Four of these hold two horizontal plates of a pipetting head parallel, 137 mm apart face to face. Take z = 0 at the lower plate's top face.

- Each plate has a round seat, 8 mm across and 3 mm deep, for the part's end. Behind the seat 9 mm of plate is left below and 7 mm above, both reachable from outside.
- A 12 mm thick piston plate travels between them. Two of the four parts guide it, each through a sintered bronze bush of 8.00 mm bore, 12 mm long.
- Those two must also stop it hard: its underside at z = 30, its top at z = 72. A stalled drive pushes 1,050 N either way, shared by the two.

All four should be interchangeable. It is dry and enclosed. We need 1,200 a year.

The part is a spacer, a guide and a stop at once, so a ground bar suits it. Stainless 303 turns well and doesn't rust in the bush.

- Length is 137 + 2 x 3 = 143 mm, so the ends stand on the seats' floors and set the plates' distance.
- The bar is ground to 7.96 mm, which leaves 0.04 mm of play in the bush.
- Each end has an M4 thread 15 mm deep. An M4 x 20 screw engages 11 mm through the lower plate and 13 mm through the upper.
- Two grooves, 6 mm in diameter and 0.75 mm wide, take 0.7 mm retaining clips as stops. Their loaded flanks lie 32.3 and 75.7 mm from the lower end, which puts the clips' faces at z = 30 and 72.
- The groove is the weakest section: 525 N on 28 mm² is 19 MPa.

Every part gets the grooves, so there is only one kind to stock.

The model, in FreeCAD:

```python
"""Standoff."""

import FreeCAD as App
import Part
from FreeCAD import Vector
from math import radians, tan

RUN = 0.04  # play of a running fit, taken off the shaft
PITCH = {2.5: 0.45, 3: 0.5, 4: 0.7, 5: 0.8, 8: 1.25}
DRILL_POINT = 140
CLIP_GROOVE_D, CLIP_GROOVE_W, CLIP_T = 6, 0.75, 0.7  # DIN 6799 - 6
DECK_Z = 254
DECK_T = 12
TOP_Z = 403
DECK_TOP = DECK_Z + DECK_T
PISTON_PLATE_Z, PISTON_PLATE_T, STROKE_DOWN, STROKE_UP = 300, 12, 4, 26
PISTON_PLATE_TOP = PISTON_PLATE_Z + PISTON_PLATE_T
STANDOFF_D, STANDOFF_SEAT, STANDOFF_THREAD = 8, 3, 15
STOP_CLIPS = (PISTON_PLATE_Z - STROKE_DOWN - CLIP_T, PISTON_PLATE_TOP + STROKE_UP)
STANDOFF_L = TOP_Z - DECK_TOP + 2 * STANDOFF_SEAT
DOWN = Vector(0, 0, -1)
FORE = Vector(1, 0, 0)


def tube(outer, bore, z0, z1):
    base = Vector(0, 0, z0)
    return Part.makeCylinder(outer / 2, z1 - z0, base).cut(Part.makeCylinder(bore / 2, z1 - z0, base))


def point_of(d):
    return d / 2 / tan(radians(DRILL_POINT / 2))


def tapped(size, depth):
    """A thread down -z; its pilot hole is three pitches deeper."""
    core, floor = size - PITCH[size], -depth - 3 * PITCH[size]
    thread = Part.makeCylinder(size / 2, depth, Vector(0, 0, 0), DOWN)
    pilot = Part.makeCylinder(core / 2, -depth - floor, Vector(0, 0, -depth), DOWN)
    point = Part.makeCone(core / 2, 0, point_of(core), Vector(0, 0, floor), DOWN)
    return thread.multiFuse([pilot, point]).removeSplitter()


STANDOFF_GROOVES = (STOP_CLIPS[0] - DECK_TOP + STANDOFF_SEAT, STOP_CLIPS[1] + CLIP_T - CLIP_GROOVE_W - DECK_TOP + STANDOFF_SEAT)


def make_standoff():
    """Stands in seats of the lower plate (the deck) and the upper one; z = 0 is its lower end, 3 mm under the deck's top face. Two of the four guide the piston plate, and stop it by clips in their grooves"""
    d = STANDOFF_D - RUN
    standoff = Part.makeCylinder(d / 2, STANDOFF_L)
    standoff = standoff.makeChamfer(0.4, [e for e in standoff.Edges if isinstance(e.Curve, Part.Circle)])
    for z in STANDOFF_GROOVES:
        standoff = standoff.cut(tube(STANDOFF_D, CLIP_GROOVE_D, z, z + CLIP_GROOVE_W))
    hole = tapped(4, STANDOFF_THREAD)
    standoff = standoff.cut(hole.rotated(Vector(0, 0, 0), FORE, 180))
    return standoff.cut(hole.translated(Vector(0, 0, STANDOFF_L)))


result = make_standoff()
Part.show(result)
```
